The magnet unit of our gauge head is a stack that technicians lift off and put back by hand, and sometimes knock. It needs an outer part that holds the stack together and protects the brittle ferrite.

Take the stack's mid-height as datum. Two ferrite rings, 60 mm across, fill -10 to +10. At each end sits a pole plate of magnetic steel with a rim 61.8 mm across, whose outer face is at ±11 and has a 0.75 mm bevel. Beyond the rims the plates shrink to 54 mm and go on to ±16. The two plates are opposite poles and must not be joined by anything magnetic.

Nothing may stand outside a 70 mm circle. The unit is never opened again. It works in room air and comes off before bakes. 500 a year.

Magnetic steel is out, since it would short the two poles. Of the non-magnetic metals I choose aluminium 5052-H32, which is ductile enough to be rolled cold over the plates without cracking.

The jacket starts as a sawn length of drawn tube, 63.5 mm outside with a 0.8 mm wall. Its 61.9 mm bore slides over the 61.8 mm rims and stays well inside the 70 mm circle. With the stack in place, both ends are rolled inwards. The finished jacket is 23.6 mm high, exactly the two rims' outer faces plus a wall at each end, so plates and rings are clamped without a screw or glue.

The lips reach in to 56.5 mm, which gives more than 2.5 mm of cover over each rim and stops short of the plates' 54 mm part. The bend has a 2 mm outer radius, and the rims' bevel makes room for it inside.

The part in OpenSCAD (millimetres):

```openscad
// Jacket. A thin tube; both ends are rolled over the plates' rims after fitting.

$fn = 96;

MAGNET_T = 10;
MAGNETS = 2;
PLATE_RIM_T = 1;
JACKET_D = 63.5;
JACKET_MOUTH = 56.5;
JACKET_R = 2;
JACKET_WALL = 0.8;
JACKET_H = MAGNETS * MAGNET_T + 2 * (PLATE_RIM_T + JACKET_WALL);

module rectangle_rounded(width, height, radius) {
    offset(r = radius)
        square([width - 2 * radius, height - 2 * radius], center = true);
}

module jacket_profile() {
    intersection() {
        difference() {
            rectangle_rounded(JACKET_D, JACKET_H, JACKET_R);
            rectangle_rounded(JACKET_D - 2 * JACKET_WALL,
                              JACKET_H - 2 * JACKET_WALL,
                              JACKET_R - JACKET_WALL);
        }
        translate([JACKET_MOUTH / 2, -JACKET_H])
            square([JACKET_D, 2 * JACKET_H]);
    }
}

module jacket() {
    rotate_extrude($fn = 192)
        jacket_profile();
}

jacket();
```
